This is the floor of a narrow box that holds a drinks machine's pump. The end walls are put up on it first and must stand by themselves while the long sides are still open.

- Datum: the floor's middle, x across, y lengthwise.
- The long sides are 3 mm thick, with their inner faces at x ±15. Each has a slot of 10.3 x 3.3 mm at y 0.
- The end walls, 3 mm thick, occupy y 35 to 38 at both ends. Each has a foot 10 mm wide and 3 mm deep at x 0, and a captive M3 nut at x −9 whose screw comes from below.
- Four legs with M3 threads stand under (±10, ±30).
- Load: 0.2 kg of box, and 20 N when someone presses the button on top, at y −13, shared by the end walls.
- 300 a year.

The floor locates four walls and bolts to four legs, which a 3 mm ABS plate does with cut edges alone; it is laser-cut.

The body is 30 x 76 mm. A 10 mm tab enters each long side, its corners cut by 0.8 mm to lead in. Each end has a notch, 10.3 mm wide and 3 mm deep, for the wall's foot.

The walls' screws sit 1.5 mm from the floor's ends, less than the radius of an M3 hole. A round hole would break out there, so each screw has a 3.2 mm slot, open at the end.

A press on top puts 20 x 49.5 / 73 = 13.6 N on the end wall nearer the button, 6.5 mm beyond the legs. Through the leg holes, (30 − 6.4) x 3² / 6 = 35 mm³ takes those 88 N mm at 2.5 MPa, which is little for ABS.

The part in CadQuery (millimetres):

```python
"""Box floor."""

import cadquery as cq

SHEET = 3  # black ABS
M3_HOLE = 3.2
TAB, TAB_PLAY, TAB_LEAD = 10, 0.3, 0.8
BOX_LEGS = (20, 60)
BOX_INSIDE, BOX_SIDE, BOX_RIM = 30, (82, 81), 3
BOX_L = BOX_SIDE[0] - 2 * BOX_RIM
WALL_BOLT_X = -9  # an end wall is screwed to the floor here

WALL_Y = (BOX_L - SHEET) / 2


def side_tabs():
    """A tab into each side of the pump box, its corners cut to lead in."""
    return (
        cq.Workplane("XY")
        .rect(BOX_INSIDE + 2 * SHEET, TAB)
        .extrude(SHEET)
        .edges("|Z")
        .chamfer(TAB_LEAD)
    )


def box_lid():
    """Top or floor of the pump box: a tab to each side, a notch for each end wall."""
    return (
        cq.Workplane("XY")
        .rect(BOX_INSIDE, BOX_L)
        .extrude(SHEET)
        .union(side_tabs())
        .pushPoints([(0, -WALL_Y), (0, WALL_Y)])
        .rect(TAB + TAB_PLAY, SHEET)
        .cutBlind(SHEET)
    )


floor = (
    box_lid()
    .rarray(*BOX_LEGS, 2, 2)
    .circle(M3_HOLE / 2)
    .cutBlind(SHEET)
    .pushPoints([(WALL_BOLT_X, -BOX_L / 2), (WALL_BOLT_X, BOX_L / 2)])
    .slot2D(SHEET + M3_HOLE, M3_HOLE, 90)  # for the end walls' screws
    .cutBlind(SHEET)
)

result = floor
```
